- One of two free rollers that carry the rear of a 253 g floor robot.
- It turns on a fixed steel pin, 2 mm in diameter, whose axis lies 9 mm above the floor.
- It sits in a well of ABS, open below: 8.1 mm between the side walls at the pin, 7.7 mm at the top, and 10 mm of radius about the pin.
- Load: 0.6 N in use; up to 50 N when a hand presses on the robot right above it.
- It rolls at 0.18 m/s on hard floors, among dust and hair, without grease, and is dragged sideways when the robot turns.
- 400,000 a year.

An axis 9 mm up fixes the diameter at 18. Polypropylene runs dry on steel and is cheap, and at 400,000 a year the wheel is injection moulded. The bore is 2.2, which leaves 0.2 on the pin for dust and moulding spread. The lead-ins leave 6.8 of the bore's length on the pin. Under the hand's load the pressure is 50 / (2 × 6.8), about 3.7 MPa for a moment, so no bush is needed.

The hub is 7.4 long and the rim 7 wide, so a wheel that runs square meets the well's walls with its small hub first, where the friction has a short arm. A 1.4 web joins the hub to a rim of about the same thickness, which keeps the cooling even. The tread is 0.2 higher in the middle than near its edges, and those are rounded by 0.6, so it slides sideways without digging in. The crown is also where the two mould halves part.

The model, in build123d:

```python
"""Idler, drawn with its axis upright, along z; in the robot the axis lies level. The origin is the wheel's middle, 9 above the floor."""

from build123d import *

CUT = Mode.SUBTRACT
LEAD = 0.3
IDLER_D = 18
IDLER_W = 7
IDLER_HUB_W = 7.4
RUN_BORE = 2.1
HUB_D = 4.6


def turned(profile, at=(0, 0), mode=Mode.ADD):
    """Revolves a profile of (r, z) about an upright axis; a third number rounds that corner."""
    with BuildPart() as solid:
        with BuildSketch(Plane.XZ) as section:
            Polygon(*[p[:2] for p in profile], align=None)
            for r, z, radius in [p for p in profile if len(p) == 3]:
                fillet(section.vertices().sort_by_distance((r, z, 0))[0], radius)
        revolve(axis=Axis.Z)
    add(solid.part.moved(Pos(*at)), mode=mode)


def bore(d, mouth, end, at=(0, 0), through=False):
    """A straight moulded hole with a lead-in at its mouth, or at both ends."""
    r, step = d / 2, LEAD if end > mouth else -LEAD
    far = [(r, end - step), (r + LEAD, end)] if through else [(r, end)]
    turned([(0, mouth), (r + LEAD, mouth), (r, mouth + step), *far, (0, end)], at, CUT)


r, w, hub = IDLER_D / 2, IDLER_W / 2, IDLER_HUB_W / 2
half = [(HUB_D / 2, hub), (HUB_D / 2 + 0.1, 0.7), (r - 1.5, 0.7), (r - 1.4, w), (r - 0.2, w, 0.6)]
with BuildPart() as wheel:
    turned([(0, hub), *half, (r, 0), *[(p[0], -p[1], *p[2:]) for p in half[::-1]], (0, -hub)])
    bore(RUN_BORE + 0.1, hub, -hub, through=True)

result = wheel.part
```
